A tracked loader's front idler wheel hangs in a sliding yoke that a spring pushes forward, and this is the yoke's right-hand side plate, needed 80 times a year. From the idler's axle, one guide rail's face lies 58 mm above and another 32 mm below; a cross plate 15 mm thick, which takes the spring, has its front face 136 mm behind and, where it meets this plate, spans 18 to 57.5 mm above; the 25 mm shaft, tapped M12, ends 53 mm (with its shim) from the wheel's middle plane, and the beam's wall stands 74 mm from that plane at axle height and only 69 mm from it near the upper rail. The yoke slides back 30 mm over a roller of 75 mm radius whose axle is 180 mm behind and 65 mm below, while the spring presses with up to 10.2 kN, shared by two side plates, 44 mm above the idler's axle, in mud and grit.

There are only 6 mm between a 15 mm plate and the beam's wall at axle height, and an M12 hexagon head is 7.5 mm high. So the shaft's screw is countersunk: a 13.5 mm hole opens at 90 degrees to 26.9 mm on the outer face, and 8 mm of plate stay under the cone.

The plate is laser cut from 15 mm S355, then countersunk. Its upper edge is 57.5 mm above the axle and its lower edge 31.5 mm below, which leaves 0.5 mm to each rail and makes the plate itself the slide.

Behind the axle the lower edge climbs to 18 mm above it. The roller's top is at 10 mm, so the arm passes over it with 8 mm to spare at any stroke. This arm is 39.5 mm high and matches the cross plate, to which it is welded. With 5.1 kN it sees about 17 MPa from the thrust and its small offset in height. But the spring presses midway between the two side plates, whose middles are 121 mm apart, so the cross plate also bends them sideways, with at most 10,200 x 121 / 8 = 154,000 N mm each. On a section 39.5 mm high and 15 mm thick that is 104 MPa. Together they make about 121 MPa, a third of the yield point of S355.

The model, in build123d:

```python
"""Right yoke cheek."""

import math
from build123d import *

TREAD_R = 172
AXLE_Z = TREAD_R
YOKE_T = 15
YOKE_TOP = 229.5
YOKE_NECK = 190
YOKE_LOW = 140.5
YOKE_BACK = 136
YOKE_SINK = 26.9


def sind(angle):
    return math.sin(math.radians(angle))


def cosd(angle):
    return math.cos(math.radians(angle))


def tand(angle):
    return math.tan(math.radians(angle))


def step(point, length, angle):
    return point[0] + length * cosd(angle), point[1] + length * sind(angle)


def heading(a, b):
    return math.degrees(math.atan2(b[1] - a[1], b[0] - a[0]))


def face_through(bends):
    """A face from (way in, middle, way out) of each corner, joined by straight lines."""
    edges = []
    for (a, m, b), (c, _, _) in zip(bends, bends[1:] + bends[:1]):
        if math.dist(a, b) > 1e-6:
            edges.append(Edge.make_three_point_arc(a, m, b))
        if math.dist(b, c) > 1e-6:
            edges.append(Edge.make_line(b, c))
    face = Face(Wire(edges))
    return face if face.normal_at().Z > 0 else -face


def contour(*corners, radius=0):
    """A polygon; a corner (x, y, r) is rounded by r, the others by radius."""
    bends = []
    for before, here, after in zip(corners[-1:] + corners[:-1], corners, corners[1:] + corners[:1]):
        r, come, go = here[2] if len(here) > 2 else radius, heading(before, here), heading(here, after)
        turn = (go - come + 180) % 360 - 180
        back = r * tand(abs(turn) / 2)
        middle = step(here, r / cosd(turn / 2) - r, come + turn / 2 + math.copysign(90, turn))
        bends.append((step(here, -back, come), middle, step(here, back, go)))
    return face_through(bends)


def across(point, y, side):
    """A place at (x, z) whose own z points along y, to that side."""
    return Location((point[0], y, point[1]), (-90 * side, 0, 0))


side = 1

top, low, neck = YOKE_TOP - AXLE_Z, YOKE_LOW - AXLE_Z, YOKE_NECK - AXLE_Z
with BuildPart() as cheek:
    with BuildSketch(Plane.XZ):
        add(contour((-50, low, 8), (45, low, 8), (75, neck, 15), (YOKE_BACK, neck), (YOKE_BACK, top), (-50, top, 8)))
    extrude(amount=YOKE_T / 2, both=True)
    with Locations(across((0, 0), side * YOKE_T / 2, side)):
        CounterSinkHole(13.5 / 2, YOKE_SINK / 2, counter_sink_angle=90)

result = cheek.part
```
